Inside a vacuum interrupter, metal vapour from the arc must not settle on the ceramic tube. Design one of the two equal halves of the screen that catches it.

Heights count from the plane where the contacts meet, on the tube's axis. The contacts are 66 mm in diameter and 14 mm thick, on 44 mm stems; the lower one moves down by 22 mm. The tube's bore is 104 mm. A rib narrows it to 98.5 mm, with its upper edge in the datum plane, and the screen rests there. Keep 10 mm from contacts and stems everywhere, and stay within 60 mm of the plane. A ring of 4 mm wire, 78 mm in mean diameter, will be brazed inside the end opening, so that no edge faces the stem. The part goes through a brazing furnace and then lives in high vacuum. Quantity: 1,800 a year.

Each half is a cup with a hole in its floor and a brim at its mouth. Two of them, brim to brim, enclose the contacts. The 103 mm brim enters the 104 mm bore and overlaps the rib by 2.25 mm all round, which carries and centres the screen.

The wall is 94 mm outside and 1 mm thick, which leaves 13 mm to the contacts and 2.25 mm to the rib. At 52 mm high, the lower cup's floor is 14 mm behind the open contact. The 78 mm hole takes the wire ring, whose inside stands 15 mm from the stem.

Stainless 304L survives the furnace, gives off little gas and isn't magnetic. The cup is round and thin, so it is spun from a disc over a simple former, cheaper at this number than press tools. The bends have inside radii of 5 and 2 mm, which spinning needs and the electric field prefers. Electropolishing removes the last burrs.

CAD program (build123d, mm):

```python
"""Vapour shield. Two of these, brim to brim, close round the contacts and rest on the rib of the envelope.

z = 0 is the outside of the floor. Drawn as the lower half: the contacts meet at z = 51, the underside of the brim."""

from math import atan2, cos, degrees, dist, radians, sin
from build123d import *

def polar(radius, angle, about=(0, 0)):
    return (about[0] + radius * cos(radians(angle)), about[1] + radius * sin(radians(angle)))


def heading(start, end):
    return degrees(atan2(end[1] - start[1], end[0] - start[0]))


SHIELD_T, SHIELD_R, BRIM_D, BRIM_R = 1, 5, 103, 2
VAPOUR_SHIELD = dict(d=94, hole=78, high=52)  # each half; 13 from the contacts


def outline(points, plane=Plane.XY):
    """A closed outline; a third number rounds that corner."""
    with BuildSketch(plane) as sketch:
        Polygon(*[point[:2] for point in points], align=None)
        for radius in sorted({point[2] for point in points if len(point) > 2}):
            spots = [point[:2] for point in points if point[2:] == (radius,)]
            fillet([v for v in sketch.vertices() if any(dist((v.X, v.Y), spot) < 1e-4 for spot in spots)], radius)
    return sketch.sketch


def folded(points, thickness, radius, plane):
    """The section of bent sheet: the points run along one face, and the metal lies to their left. radius: one for all bends, or one for each."""
    ways = [heading(a, b) for a, b in zip(points, points[1:])]
    near, far = [points[0]], [polar(thickness, ways[0] + 90, points[0])]
    for point, before, after, inner in zip(points[1:], ways, ways[1:], radius if isinstance(radius, tuple) else [radius] * len(ways)):
        bend = (after - before + 180) % 360 - 180
        radii = (inner + thickness, inner) if bend > 0 else (inner, inner + thickness)
        near.append((*point, radii[0]))
        far.append((*polar(thickness / cos(radians(bend / 2)), before + bend / 2 + 90, point), radii[1]))
    return outline([*near, points[-1], polar(thickness, ways[-1] + 90, points[-1]), *far[::-1]], plane)


def shield_line(d, hole, high, brim=0):
    """The outer face of a spun cup, from its hole to its mouth."""
    if brim:
        return [(hole / 2, 0), (d / 2, 0), (d / 2, high - SHIELD_T), (brim / 2, high - SHIELD_T)]
    return [(hole / 2, 0), (d / 2, 0), (d / 2, high)]


def shield(**sizes):
    with BuildPart() as cup:
        revolve(folded(shield_line(**sizes), SHIELD_T, (SHIELD_R, BRIM_R), Plane.XZ), Axis.Z)
    return cup.part


result = shield(**VAPOUR_SHIELD, brim=BRIM_D)
```
